I need the cover that closes a servo from below and keeps its circuit board in place. Take the body centre as origin, and heights in mm from the servo's underside.

The body's lower rim lies at 2.2. It is 40 x 20 outside with corners of 1.4 radius, and its opening is 37.8 x 17.8 with rounded posts of 2.1 radius in the corners, round the screws. Four screws, 1.8 x 26 with heads Ø3.2 x 0.9 and threaded only over the last 10, come from below at x ±17.5, y ±7.5. Their tips must end at 27 and their heads mustn't stand proud. The board, 35.2 x 15.6, has its underside at 2.4. A foam pad, 4 x 13 and 2 thick when free, must press it upward onto the body's rests, at x = -13 and with about a quarter squeeze. Solder pins hang down to 1.9. At the lead end a rubber sleeve, 7.7 wide, lies on the joint from x = -20 to -18.

It gets splashed; O-rings of 0.5 cord are available for joint and screws. Yearly need: 30,000.

Screw tips at 27 mm and a length of 26 mm put the head seats at 1 mm, so each 0.9 mm head sinks just below the underside. The floor is 0.9 mm thick. That leaves 1.5 mm under the board, which squeezes the 2 mm foam by 25 %, and keeps 1 mm under the solder pins.

The piece is moulded in PA6-GF30, in a plain two-plate mould. A lip 0.8 mm high centres it in the body with 0.05 mm a side. The lip is left out at the lead end, where the sleeve lies. Outside it runs a groove 0.4 mm deep for the joint's ring, and a 2.65 mm gland above each head takes a ring on the screw's shank.

Four ledges end 0.2 mm under the board and catch it in a knock. The weak spot is the edge beside each screw well: 0.7 mm at the seat, and running out at the rounded underside.

The model, in CadQuery:

```python
"""Bottom cover."""

import cadquery as cq

CASE_L, CASE_W, CORNER_R = 40, 20, 1.4
WALL, DRAFT = 1.1, 0.6
LOWER_SEAM = 2.2
MIDDLE_ROOM = CASE_L - 2 * WALL, CASE_W - 2 * WALL
SEAT_LEAD_IN = 0.3
ROOT_R = 0.4
LIP_T = 0.9
LIP_PLAY = 0.05
LOWER_LIP_H = 0.8
SPIGOT = tuple(size - 2 * LIP_PLAY for size in MIDDLE_ROOM)  # over the lip
RING_GROOVE_W = 0.6
RING_GROOVE_H = 0.4
RING_BEND_R = 1.2
SCREW_X, SCREW_Y = 17.5, 7.5
SCREW_CLEAR_D = 2
SCREW_WELL_D = 3.4
SCREW_SEAT_Z = 1
SCREW_GLAND_D, SCREW_GLAND_H = 2.65, 0.55  # for a ring under each head, squeezed 15 % on the plain shank
POST_R = 2.1
COVER_L, COVER_W, COVER_EDGE_R = 39.8, 19.8, 1
FLOOR_T, LEDGE_L, LEDGE_W, LEDGE_X, LEDGE_GAP = 0.9, 2, 1.8, 13, 0.2
BOARD_Z = 2.4
CORNERS = [(i * SCREW_X, j * SCREW_Y) for i in (-1, 1) for j in (-1, 1)]


def level(z):
    return cq.Workplane("XY", origin=(0, 0, z))


def rounded_rect(length, width, radius):
    return cq.Sketch().rect(length, width).vertices().fillet(radius)


def make_room(z, length, width, height, post_r):
    """Inside of the case walls, less the four corner posts."""
    x, y = SCREW_X - post_r, SCREW_Y - post_r
    return (
        level(z)
        .rect(2 * x, width)
        .extrude(height)
        .union(level(z).rect(length, 2 * y).extrude(height))
        .edges("|Z")
        .filter(lambda e: abs(e.Center().x) < x + 0.01 and abs(e.Center().y) < y + 0.01)
        .fillet(post_r)
        .faces("<Z")
        .edges()
        .fillet(ROOT_R)
    )


def lip_outline(z):
    """Straight runs of a locating lip, between the corner posts."""
    x, y = (SPIGOT[0] - LIP_T) / 2, (SPIGOT[1] - LIP_T) / 2
    return (
        level(z)
        .pushPoints([(0, -y), (0, y)])
        .rect(2 * (SCREW_X - POST_R) - 1, LIP_T)
        .pushPoints([(x, 0)])  # none at -X: the grommet lies there
        .rect(LIP_T, 2 * (SCREW_Y - POST_R) - 1)
    )


def ring_groove(z):
    """The seal's groove, which runs round lip and screws."""
    outer = rounded_rect(*(size + 2 * RING_GROOVE_W for size in SPIGOT), RING_BEND_R + RING_GROOVE_W)
    inner = rounded_rect(*SPIGOT, RING_BEND_R)
    return (
        level(z)
        .placeSketch(outer)
        .extrude(-RING_GROOVE_H)
        .cut(level(z).placeSketch(inner).extrude(-RING_GROOVE_H))
    )


def make_bottom_cover():
    cover = (
        level(LOWER_SEAM)
        .placeSketch(rounded_rect(COVER_L, COVER_W, CORNER_R))
        .extrude(-LOWER_SEAM, taper=DRAFT)
        .faces("<Z")
        .edges()
        .fillet(COVER_EDGE_R)
    )

    # The outer top edges of the lip are chamfered
    cover = (
        cover.union(lip_outline(LOWER_SEAM).extrude(LOWER_LIP_H))
        .faces(">Z")
        .edges(">Y or <Y or >X")
        .chamfer(SEAT_LEAD_IN)
    )
    cover = cover.cut(ring_groove(LOWER_SEAM))

    room_l, room_w = (size - 2 * LIP_T for size in SPIGOT)
    cover = cover.cut(make_room(FLOOR_T, room_l, room_w, LOWER_SEAM - FLOOR_T, SCREW_WELL_D / 2 + LIP_T))

    # Four ledges back up the board's edges against a knock; the foam pad holds it up on its rests
    cover = cover.union(
        level(FLOOR_T)
        .rarray(2 * LEDGE_X, SPIGOT[1] - LEDGE_W, 2, 2)
        .rect(LEDGE_L, LEDGE_W)
        .extrude(BOARD_Z - LEDGE_GAP - FLOOR_T)
    )

    for diameter, height in (
        (SCREW_WELL_D, SCREW_SEAT_Z),
        (SCREW_GLAND_D, SCREW_SEAT_Z + SCREW_GLAND_H),
        (SCREW_CLEAR_D, LOWER_SEAM),
    ):
        cover = cover.cut(level(0).pushPoints(CORNERS).circle(diameter / 2).extrude(height))
    return cover


result = make_bottom_cover()
```
